An oil tank hangs between two side plates, 292 mm apart, under a small carrier's engine. Its lower part is a U-shaped trough 230 mm long and 288 mm wide, open at the top and at both sides that face the plates; its rims stand 150 mm above the tank's underside. A piece is needed that closes all three openings and hangs the tank, about 14 kg when full, from holes in the plates 131 mm ahead of and behind the tank's middle and 75 mm above its underside. A 36 mm filler neck passes through the top, 90 mm ahead of the middle and 118 mm to the left. The engine's bed lies 170 mm above the underside. Two 40 mm square tubes, welded between the plates 85 mm ahead of the middle and 130 mm behind it, have their tops level with the underside. It must stay oil-tight while the machine shakes; 100 a year.

One folded channel closes all three openings, so apart from the neck, only its edges on the trough need an oil-tight weld. It is 2 mm S235, 290 mm over its legs, which leaves 286 mm inside for the trough. At 292 mm, a welded and painted tank would have no play to slide in between the plates; now it has 1 mm on each side, which slotted 1 mm shims fill at the bolts. The legs reach 147 mm down from the top, to the tank's underside, and end 5 mm above the two tubes. At 152 mm they would stand right on them, where the tubes' welds to the plates and the seam under the tank need room. The plates' holes and the engine's bed stay where they are, so they now lie 70 mm and 165 mm above the underside, instead of 75 mm and 170 mm.

The channel is 288 mm long, 29 mm more than the trough at each end. The four 10.5 mm bolt holes lie in those ends, outside the oil, so no bolt has to be sealed. M8 hexagon weld nuts sit on the inside, where no spanner reaches once the tank is in place. Their 10.5 mm collars centre them in the holes; a plain 9 mm bolt hole would not let them in.

The filler hole is 36.3 mm, a close fit for welding in the neck. The top lies 18 mm below the engine's bed. Both folds have an inside radius of 2 mm.

The trough's designer is asked for a trough to suit: 286 mm wide instead of 288 mm, with its rims where they are and its underside 5 mm higher, so 145 mm deep instead of 150 mm. The drain port in its front must rise by 5 mm too, or the port's lower edge hangs over the trough's fold and cannot be welded tight.

The part in FreeCAD (millimetres):

```python
"""Tank lid. From the tank's middle, x points to the right and z to the rear; y points up, the tubes' tops lie on y = 40 and the tank's underside on y = 45."""

import FreeCAD as App
import Part
from FreeCAD import Vector

WELD_GAP = 0.3
WALL_Y = 146
TIE = 40
TIE_H = 20
TANK_PLAY, TANK_LIFT = 1, 5  # to each side plate, and above the tubes
NUT_COLLAR = 10.5  # of an M8 weld nut, DIN 929
TANK_S, TANK_H, TANK_T, TANK_BOLTS = (-425, -195), (TIE_H + TIE / 2 + TANK_LIFT, 192), 2, [(s, 115) for s in (-441, -179)]
FILLER = (-400, -118)
PORT_D = 36


def cross_hole(centre, way, d, length):
    return Part.makeCylinder(d / 2, length, centre - way * (length / 2), way)


def folded_channel(half, back, rim, t, depth):
    """Sheet channel folded along z on an inside radius of t; half, back and rim give its outer face."""
    corners = [(half, rim), (half, back), (-half, back), (-half, rim)]
    inner = [(half - t, rim), (half - t, back - t), (t - half, back - t), (t - half, rim)]
    points = [Vector(x, y, -depth / 2) for x, y in corners + inner[::-1]]
    sheet = Part.Face(Part.makePolygon(points + points[:1])).extrude(Vector(0, 0, depth))
    for y, radius in ((back, 2 * t), (back - t, t)):
        folds = [e for e in sheet.Edges
                 if abs(e.CenterOfMass.y - y) < 1e-3 and abs(e.CenterOfMass.z) < 1e-3]
        sheet = sheet.makeFillet(radius, folds)
    return sheet


middle = sum(TANK_S) / 2
lid = folded_channel(WALL_Y - TANK_PLAY, TANK_H[1], TANK_H[0], TANK_T, TANK_S[1] - TANK_S[0] + 58)
for s, h in TANK_BOLTS:
    lid = lid.cut(cross_hole(Vector(0, h, s - middle), Vector(1, 0, 0), NUT_COLLAR, 2 * WALL_Y))
lid = lid.cut(cross_hole(Vector(FILLER[1], TANK_H[1], FILLER[0] - middle), Vector(0, 1, 0), PORT_D + WELD_GAP, 4 * TANK_T))

result = lid
Part.show(result)
```
